This link joins the elbow drive of a robot's left arm to the first wrist servo. Yearly need: 100.

Datum: the elbow axis at the arm's middle; x outward, y back, z up, in mm, arm hanging. The elbow drive's output faces outward at x 30: a 14 mm pilot 2 high and, on a 24 mm circle round it, four M3 threads and two 4 mm pins 3 high. The pins lie fore and aft of the axis, the threads at 45° to them. The upper arm's plate round that drive, 71 across, ends at x 24, and the forearm folds forward by 130°.

The servo's axis runs fore and aft at x 0, z −72. Its 35 mm nose points forward, its 56 mm body stops at y 18, and four M3 screws on a 43 mm circle, at 45° to the level, grip 5 mm of plate.

Forearm covers stand on a face at x 38, with M3 screws at y/z 1/−24, 4/−37, 21/−46 and 22/−58.

Either hand may be fitted, so reckon with 5 kg held 390 mm from the elbow, in any direction.

The two interfaces stand at right angles, so the link is an L: a side plate on the elbow's output and a rear plate that carries the servo.

The side plate fills the 8 mm from the output to the covers' face. A sideways load bends it most. At z −40, 5 × 9.81 × 0.35 = 17 N m meets a section about 31 × 8 mm beside a screw hole, which gives about 50 MPa. 7075-T6 takes that easily, with room for jolts.

The output screws sit in 3 mm counterbores and grip 5 mm. The pilot and pin holes go through, with 0.04 mm of play. Four M3 threads for the covers also pass right through the plate.

The rear plate is 5 mm thick, as the servo's screws ask, with a ring of 51 mm round the nose. It starts low enough to pass the upper arm's plate as the elbow folds. A 7 mm radius runs the ring into the side plate. The link is milled from a block and anodised.

The part in CadQuery (millimetres):

```python
"""Left elbow link."""

import math
import cadquery as cq

WRIST_YAW_DROP = 72
SLIP = 0.04
LEAD_IN = 0.4
CLEAR = 3.4  # M3, ISO 273 medium
COUNTERBORE = 6.2


def polar(radius, angle):
    return radius * math.cos(math.radians(angle)), radius * math.sin(math.radians(angle))


def belt(plane, *wheels):
    """The outline that a belt round (u, v, radius) wheels encloses, taken anticlockwise; radius 0 is a corner."""
    runs = []
    for (u0, v0, r0), (u1, v1, r1) in zip(wheels, wheels[1:] + wheels[:1]):
        out = math.degrees(math.atan2(v1 - v0, u1 - u0) - math.acos((r0 - r1) / math.hypot(u1 - u0, v1 - v0)))
        (a0, b0), (a1, b1) = polar(r0, out), polar(r1, out)
        runs.append((out, (u0 + a0, v0 + b0), (u1 + a1, v1 + b1)))
    profile = plane.moveTo(*runs[-1][2])
    for (u, v, r), (came, _, _), (goes, end, far) in zip(wheels, runs[-1:] + runs, runs):
        if r:
            a, b = polar(r, came + (goes - came) % 360 / 2)
            profile = profile.threePointArc((u + a, v + b), end)
        profile = profile.lineTo(*far)
    return profile.close()


# the elbow module's output
SMALL_OUTPUT = 24  # screw circle, which also carries two drive pins
SMALL_PIN = 4
SMALL_PILOT = 14

# the wrist servo
WRIST_NOSE = 35
WRIST_SHOULDER = 9  # below the output face
WRIST_PLATE = 5  # of the link that carries it
WRIST_MOUNT = 43  # screw circle

ELBOW_FACE = 30
ELBOW_THICK = 8
WRIST_Y = 7
WRIST_RING = WRIST_MOUNT / 2 + 4
ELBOW_POSTS = [(1, -24), (4, -37), (21, -46), (22, -58)]

near = WRIST_Y + 2 + WRIST_SHOULDER - WRIST_PLATE
z = -WRIST_YAW_DROP
outer = ELBOW_FACE + ELBOW_THICK

arm = belt(
    cq.Workplane("YZ", origin=(ELBOW_FACE, 0, 0)),
    (0, 0, 19), (near - 8, z - 12, 0), (near + 14, z - 12, 0), (near + 8, -55, 8),
).extrude(ELBOW_THICK)

# the plate that carries the wrist servo, with the cutter's radius in its inside corner
ring = belt(
    cq.Workplane("XZ", origin=(0, near, 0)),
    (0, z, WRIST_RING), (outer, z - 12, 0), (outer, z + 34, 0), (ELBOW_FACE, z + 34, 0),
).extrude(-WRIST_PLATE)
plate = (
    ring.union(
        cq.Workplane("XY", origin=(ELBOW_FACE, near, z)).box(ELBOW_THICK, WRIST_PLATE, 45, centered=False)
    )
    .edges("|Y")
    .edges(cq.selectors.NearestToPointSelector((ELBOW_FACE, near + WRIST_PLATE / 2, z + 34)))
    .fillet(7)
)
link = arm.union(plate)

# pilot bore, pin holes and screw holes for the elbow module's output, and threads for the cover's posts
outside = cq.Workplane("YZ", origin=(outer, 0, 0))
link = (
    link.copyWorkplane(outside)
    .pushPoints([(0, 0)])
    .hole(SMALL_PILOT + SLIP)
    .edges(cq.selectors.NearestToPointSelector((ELBOW_FACE, 0, 0)))
    .chamfer(LEAD_IN)
    .copyWorkplane(outside)
    .pushPoints([(-SMALL_OUTPUT / 2, 0), (SMALL_OUTPUT / 2, 0)])
    .hole(SMALL_PIN + SLIP)
    .copyWorkplane(outside)
    .polarArray(SMALL_OUTPUT / 2, 45, 360, 4)
    .cboreHole(CLEAR, COUNTERBORE, ELBOW_THICK - 5)
    .copyWorkplane(outside)
    .pushPoints(ELBOW_POSTS)
    .hole(3)
)

# the bore for the wrist servo's nose, and its screw holes
seat = cq.Workplane("XZ", origin=(0, near, z))
link = (
    link.copyWorkplane(seat)
    .pushPoints([(0, 0)])
    .hole(WRIST_NOSE + SLIP)
    .edges(cq.selectors.NearestToPointSelector((0, near + WRIST_PLATE, z)))
    .chamfer(LEAD_IN)
    .copyWorkplane(seat)
    .polarArray(WRIST_MOUNT / 2, 45, 360, 4)
    .hole(CLEAR)
)

result = link
```
